In a piston pump this rotor carries nine pistons round the shaft at up to 2,600 rpm. Measure from its port face, which slides on a bronze plate with 7 mm wide slots on a 68 mm circle. Nine bronze liners, 19 mm outside, 17 inside and 47.5 long, are pressed in on the same circle from the front and need a stop. The shaft has an 18-tooth 16/32 spline, with full teeth from 65 to 94 mm ahead of the face. The pistons' side load of 8.3 kN acts 78 mm ahead. A 40 mm spring, 34.5 long between 42 mm washers 2.5 thick, sits inside against a 42 mm bore circlip. It pushes three 3 mm pins, 30 long, forward on a 38.6 mm circle, against a guide with a 35.4 mm recess, 13 deep, that opens 75 mm ahead; the guide moves back from there by up to 1.6 mm. Oil in the liners reaches 250 bar. The case is 118 mm wide inside, and we build 6,000 pumps a year.

Oil pressure and thin webs decide for tempered 42CrMo4, turned from bar. At 95 mm diameter the steel is 4 mm thick outside the liners, 4.3 between them and 3.5 toward the spring's room. The last sees about 25 × 8.5 / 3.5 = 61 MPa. The web between two liners under pressure is loaded from both sides and sees more, about 25 × 17 / 4.3 = 99 MPa, still far below the steel's yield of some 650 MPa.

The hub narrows to a 35 mm sleeve that enters the guide's recess and ends 85 mm ahead of the port face. The spline thus spans the plane of the side load; a shorter one would let that load tip the rotor off its plate. The spline runs through into the spring's room, so it can be broached.

Each liner seat ends at a shoulder. Behind it the bore is 17.5 mm, wider than the piston, and leads to a port 7 mm wide. Only a ring from 57 to 79 mm on the port face touches the plate; the rest lies 0.5 mm back. That face is ground, nitrided and lapped.

The part in CadQuery (millimetres):

```python
"""Barrel; z runs along the shaft from front to rear, and the port face is at z = 150."""

from math import acos, cos, degrees, pi, radians, sin, tan
import cadquery as cq

PISTONS = 9
PITCH_R = 34
SLEEVE_X, SLEEVE_D = 65, 35  # the barrel's spline reaches into the ball guide, where the pistons' side load acts
HUB_X, BARREL_X, CYLINDER_END_X, PLATE_X = 78, 90, 142.5, 150
LINER_D = 19
LINER_L = 47.5
CYLINDER_END_D = 17.5
BARREL_D, HUB_D, CHAMBER_D, CHAMBER_X, CLIP_X = 95, 46, 42, 103, 144.5
LAND_ID, LAND_OD, RELIEF = 57, 79, 0.5  # oil on these lands balances 90 % of the pistons' thrust
PORT_W, PORT_ARC = 7, 16
PUSH_PIN_R = 19.3
PUSH_HOLE = 3.2
MODULE = 25.4 / 16
FLANK = 30
BARREL_TEETH = 18
SPACE_PLAY = 0.1
SPLINE_D = 30
BARREL_CLIP = (44.5, 1.85, 1.75)


def polar(r, angle):
    return r * cos(radians(angle)), r * sin(radians(angle))


def spline_outline(teeth, inner, outer, play):
    """Involute teeth between two diameters, with a gap on +x; play widens them to the spaces of a hub."""
    base = MODULE * teeth * cos(radians(FLANK))
    involute = lambda d: tan(acos(base / d)) - acos(base / d)
    flank = [(d / 2, degrees((pi * MODULE / 2 + play) / (MODULE * teeth) + involute(MODULE * teeth) - involute(d)))
             for d in (inner, (inner + outer) / 2, outer)]
    return [[polar(r, 360 * (k + 0.5) / teeth + side * half) for r, half in flank[::-side]] for k in range(teeth) for side in (-1, 1)]


def spline_face(plane, flanks):
    teeth = plane.moveTo(*flanks[0][0])
    for flank, following in zip(flanks, flanks[1:] + flanks[:1]):
        teeth = teeth.threePointArc(flank[1], flank[2]).lineTo(*following[0])
    return teeth.close()


HUB_BORE = MODULE * (BARREL_TEETH - 1)
HUB_SPLINE = spline_outline(BARREL_TEETH, HUB_BORE, SPLINE_D + 0.6, SPACE_PLAY)


def kidney(plane, start, arc, width):
    """A round-ended slot on the pistons' circle."""
    inner, outer = PITCH_R - width / 2, PITCH_R + width / 2
    middle, end = start + arc / 2, start + arc

    def tip(angle, way):
        x, y = polar(PITCH_R, angle)
        dx, dy = polar(width / 2, angle + way * 90)
        return x + dx, y + dy

    return (
        plane.moveTo(*polar(outer, start))
        .threePointArc(polar(outer, middle), polar(outer, end))
        .threePointArc(tip(end, 1), polar(inner, end))
        .threePointArc(polar(inner, middle), polar(inner, start))
        .threePointArc(tip(start, -1), polar(outer, start))
        .close()
    )


def turned(*outline):
    """A solid of revolution about z, from (radius, z) corners."""
    return cq.Workplane("XZ").polyline(outline).close().revolve(360, (0, 0, 0), (0, 1, 0))


def level(z):
    return cq.Workplane("XY", origin=(0, 0, z))


BARREL = [(SLEEVE_D / 2 - 0.5, SLEEVE_X), (SLEEVE_D / 2, SLEEVE_X + 0.5), (SLEEVE_D / 2, HUB_X),
          (HUB_D / 2 - 1, HUB_X), (HUB_D / 2, HUB_X + 1), (HUB_D / 2, BARREL_X - 1), (HUB_D / 2 + 1, BARREL_X),
          (BARREL_D / 2 - 1.5, BARREL_X), (BARREL_D / 2, BARREL_X + 1.5), (BARREL_D / 2, PLATE_X - RELIEF - 1),
          (BARREL_D / 2 - 1, PLATE_X - RELIEF), (LAND_OD / 2 + RELIEF, PLATE_X - RELIEF), (LAND_OD / 2, PLATE_X),
          (LAND_ID / 2, PLATE_X), (LAND_ID / 2 - RELIEF, PLATE_X - RELIEF), (CHAMBER_D / 2, PLATE_X - RELIEF), (CHAMBER_D / 2, CHAMBER_X)]
CYLINDERS = [polar(PITCH_R, 360 * k / PISTONS) for k in range(PISTONS)]
CYLINDER_L = CYLINDER_END_X - BARREL_X
PUSH_PINS = [polar(PUSH_PIN_R, 120 * k) for k in range(3)]

clip_groove = level(CLIP_X + BARREL_CLIP[2]).circle(BARREL_CLIP[0] / 2).extrude(-BARREL_CLIP[1])
spline = spline_face(level(SLEEVE_X), HUB_SPLINE).extrude(CHAMBER_X - SLEEVE_X)
push_holes = level(SLEEVE_X).pushPoints(PUSH_PINS).circle(PUSH_HOLE / 2).extrude(CHAMBER_X - SLEEVE_X)
cylinder_ends = level(BARREL_X).pushPoints(CYLINDERS).circle(CYLINDER_END_D / 2).extrude(CYLINDER_L)
liner_bores = level(BARREL_X).pushPoints(CYLINDERS).circle(LINER_D / 2).extrude(LINER_L)
port = kidney(level(CYLINDER_END_X), -PORT_ARC / 2, PORT_ARC, PORT_W).extrude(PLATE_X - CYLINDER_END_X)

barrel = (
    turned((0, SLEEVE_X), *BARREL, (0, CHAMBER_X))
    .cut(clip_groove)
    .cut(spline)
    .cut(push_holes)
    .cut(cylinder_ends)
    .cut(liner_bores)
)
for k in range(PISTONS):
    barrel = barrel.cut(port.rotate((0, 0, 0), (0, 0, 1), 360 * k / PISTONS))

result = barrel
```
